The thigh link of a powered leg swings on a pin that must stand on the hip axis, but a turning cam covers that axis. Design the piece that holds the pin from above the cam.

Datum: the hip axis and the gearbox lid's face; x backward, y up, z toward the patient. The cam has radius 51 about (24.5, −37.7) and fills z 1 to 11. The pin's end face lies at z 18 and has a centring bore 10 mm wide and 5 deep; an M6 screw comes through the pin. The link starts at z 19, but at z 13 where it is over 13 mm below the axis.

The lid's tab spans x −18 to 28, up to y 56.5. M4 screws pass it at x 1 and 13, y 37 and 51, and at (±8, 24). The pin takes 1,030 N fore and aft and 860 N along the thigh, both at z 24. Keep y below 60 and z below 25. Five a year, indoors.

This is a bracket that reaches over a moving cam, so the gaps decide its shape. A 6 mm plate lies on the lid and ends at y 14, 0.7 mm above the cam's highest point. From it a block rises to z 18, and a 6 mm nose reaches down to the hip axis at z 12 to 18, 1 mm clear of the cam. The nose ends in an 11 mm radius, which leaves 2 mm to the link.

A 9.97 mm pilot, 4 mm high, centres the pin. The M6 thread runs through pilot and nose, 10 mm long.

The thigh force acts 9 mm from the nose's middle plane: 860 × 9 = 7,700 N mm. Through the M6 hole the section is 16 × 6 mm, with a modulus of 96 mm³, so it sees about 81 MPa. The fore-and-aft force twists the nose with 1,030 × 9 N mm, about 42 MPa in shear. 6061 bears both.

It is milled in two set-ups. All six M4 heads are countersunk, so nothing stands up near the patient.

The model, in FreeCAD:

```python
"""Hip bridge. The origin lies on the hip axis, 35 below the lid's face: z here is the brief's z plus 35."""

import math
import FreeCAD as App
import Part
from FreeCAD import Vector

BRACE_Z = 936
ARM = 25
HIP_Z = 892
GEARBOX_RIM = 30
LID_T = 5
NOSE_Z = 47
NOSE_T = 6
PILOT_D = 10
PILOT_L = 4
EYE_D = 22
CLEAR = {3: 3.4, 4: 4.5, 5: 5.5, 6: 6.6, 8: 9}


def polar(r, angle, centre=(0, 0)):
    return centre[0] + r * math.cos(math.radians(angle)), centre[1] + r * math.sin(math.radians(angle))


def level(points, z):
    return [Vector(x, y, z) for x, y in points]


def drill(places, d, depth):
    return [Part.makeCylinder(d / 2, depth, p - Vector(0, 0, depth)) for p in places]


def sink(places, d, mouth):
    depth = (mouth - d) / 2
    return [Part.makeCone(d / 2, mouth / 2, depth, p - Vector(0, 0, depth)) for p in places]


def countersink(places, m, depth):
    return drill(places, CLEAR[m], depth) + sink(places, CLEAR[m], 2.24 * m)


def block(x, y, z, radius=2, rounded_from=None):
    """A box with rounded upright edges, or only those beyond y = rounded_from."""
    box = Part.makeBox(x[1] - x[0], y[1] - y[0], z[1] - z[0], Vector(x[0], y[0], z[0]))
    edges = [e for e in box.Edges
             if e.BoundBox.ZLength > (z[1] - z[0]) / 2
             and (rounded_from is None or e.CenterOfMass.y > rounded_from)]
    return box.makeFillet(radius, edges)


ARM_UNDER = BRACE_Z - ARM / 2 - HIP_Z
LID_Z = GEARBOX_RIM + LID_T
ARM_BOLTS = [(x, y) for x in (1, 13) for y in (ARM_UNDER + 5.5, ARM_UNDER + ARM - 5.5)]
HIP_BRIDGE_SCREWS = [(-8, 24), (8, 24)]


def nose():
    """The eye and its tangent flanks, up to the front of the block at y = 14."""
    eye_r, x, y, r = EYE_D / 2, 11, 14, 4
    angle = math.degrees(math.atan2(y, x) - math.acos((eye_r - r) / math.hypot(x, y)))
    right = level([polar(eye_r, angle), polar(r, angle, (x, y)), polar(r, angle / 2, (x, y)), (x + r, y)], NOSE_Z)
    left = [Vector(-p.x, p.y, p.z) for p in right]
    wire = Part.Wire([
        Part.Arc(left[0], Vector(0, -eye_r, NOSE_Z), right[0]).toShape(),
        Part.LineSegment(right[0], right[1]).toShape(),
        Part.Arc(right[1], right[2], right[3]).toShape(),
        Part.LineSegment(right[3], left[3]).toShape(),
        Part.Arc(left[3], left[2], left[1]).toShape(),
        Part.LineSegment(left[1], left[0]).toShape(),
    ])
    return Part.Face(wire).extrude(Vector(0, 0, NOSE_T))


top = NOSE_Z + NOSE_T
bridge = block((-17.5, 27), (14, ARM_UNDER + ARM), (LID_Z, LID_Z + 6))
bridge = bridge.fuse(block((-15, 15), (14, 30), (LID_Z, top), rounded_from=29)).removeSplitter()
bridge = bridge.fuse(nose()).removeSplitter()

# On the nose of a bridge: it centres the pivot pin and takes its screw.
pilot = Part.makeCylinder((PILOT_D - 0.03) / 2, PILOT_L, Vector(0, 0, top))
bridge = bridge.fuse(pilot).removeSplitter()

holes = drill(level([(0, 0)], top + PILOT_L), 6, NOSE_T + PILOT_L)
holes += countersink(level(ARM_BOLTS, LID_Z + 6), 4, 6)
holes += countersink(level(HIP_BRIDGE_SCREWS, top), 4, top - LID_Z)
for hole in holes:
    bridge = bridge.cut(hole)

result = bridge.removeSplitter()
Part.show(result)
```
